Seven round leads pass from a race car's battery bay into a closed electronics pod through a window 18 mm wide and 144 mm high, and a split block must grip them there and shut the window. It's screwed to a 30 mm wide steel post with M4 threads 152 mm apart, beside the window, whose middle lies 12 mm from the post's face. Up from the lower thread, the leads cross at 56 mm (10 mm thick), 84 (6), 98 (10), 112 (9), 124, 133 and 142 (5 each), and the window starts at 6 mm. The leads are laid in sideways with their plugs on; spray and vibration reach the bay side. Design one half, to be used twice in each of 20 cars a year.

The leads have their plugs on, so the block must part along their centres. I make each half 12 mm thick, which puts the parting plane in the window's middle, 12 mm from the post. Together they're 24 mm thick and cover the 18 mm window by 3 mm on each side. The length of 168 mm covers its ends too.

The slots run straight across the 30 mm width and are the same from either side. So one shape, turned over, is its own partner.

Each slot is 0.6 mm narrower than its lead. Closing the halves squeezes the sheath, holds the lead and keeps most spray out. The outer half alone is too limber for that: flattening seven rubber sheaths by 0.6 mm takes some 270 N, and between screws 152 mm apart a 30 x 12 mm bar of PA12 (1700 MPa) gives 1 mm for every 160 N. It would bow out until the middle leads had lost most of their 0.6 mm squeeze, and the joint would gape. So a flat, zinc-plated steel bar of 168 x 30 x 8 mm, with the same two holes, lies on it under the screw heads; 270 N bends that bar by only 0.05 mm. The screws are M4 x 45: 32 mm of each passes through the bar and both halves, and 13 mm goes into the post. The slots open out by 1 mm at both ends, so no sharp edge cuts a shaking lead. Between neighbouring slots at least 4.6 mm of material stays along the grip, and 2.6 mm at the mouths.

Two 4.8 mm holes pass the M4 screws. With seven odd slots and 40 pieces a year, printing in PA12 is the simple way. It is dyed black.

CAD program (FreeCAD, mm):

```python
"""Left rear cleat: one of two like halves, which meet at z = 0.

x is the height in the car, with the post's lower thread at x = 232, and the leads run along y.
CROSSINGS gives each lead's diameter, its height and the cleats that grip it; this one takes those marked LR.
"""

import FreeCAD as App
import Part
from FreeCAD import Vector

Y = Vector(0, 1, 0)
TUBE = 30
CLEAT_T, CLEAT_W, CLEAT_SCREWS_Z, CLEAT_GRIP = 12, TUBE, (232, 384), 0.6
CROSSINGS = {"computer supply": (6, 270, "LF RF"), "inverter logic": (4, 284, "LF RF"), "steering supply": (7, 318, "LF"), "brake supply": (6, 335, "LF RF"), "brake CAN": (5, 356, "RF"),
             "front right hose": (6, 244, "RF"), "front left hose": (6, 255, "RF"), "rear left hose": (6, 244, "RR"), "rear right hose": (6, 255, "RR"), "encoder": (6, 270, "RR"),
             "switched plus": (10, 288, "LR RR"), "phase W": (10, 302, "RR"), "phase V": (10, 316, "RR"), "phase U": (10, 330, "RR"), "minus": (10, 344, "RR"),
             "inertial unit": (5, 365, "RR"), "lidar": (5, 374, "RR"), "converter minus": (6, 316, "LR"), "battery plus": (10, 330, "LR"), "charge": (9, 344, "LR"),
             "battery CAN": (5, 356, "LR"), "radio loop": (5, 365, "LR"), "radio supply": (5, 374, "LR")}

place = "LR"

cleat = Part.makeBox(CLEAT_SCREWS_Z[1] - CLEAT_SCREWS_Z[0] + 16, CLEAT_W, CLEAT_T,
                     Vector(CLEAT_SCREWS_Z[0] - 8, -CLEAT_W / 2, 0))
cleat = cleat.makeFillet(2, [e for e in cleat.Edges if e.BoundBox.ZLength > CLEAT_T / 2])

cuts = []
for d, x, places in CROSSINGS.values():
    if place in places:
        r, end = (d - CLEAT_GRIP) / 2, CLEAT_W / 2
        cuts.append(Part.makeCone(r + 1, r, 2, Vector(x, -end, 0), Y))
        cuts.append(Part.makeCylinder(r, CLEAT_W - 4, Vector(x, 2 - end, 0), Y))
        cuts.append(Part.makeCone(r, r + 1, 2, Vector(x, end - 2, 0), Y))
for x in CLEAT_SCREWS_Z:
    cuts.append(Part.makeCylinder(4.8 / 2, CLEAT_T, Vector(x, 0, 0)))  # M4 x 45, with an 8 mm steel bar between the heads and the outer half

result = cleat.cut(cuts).removeSplitter()
Part.show(result)
```
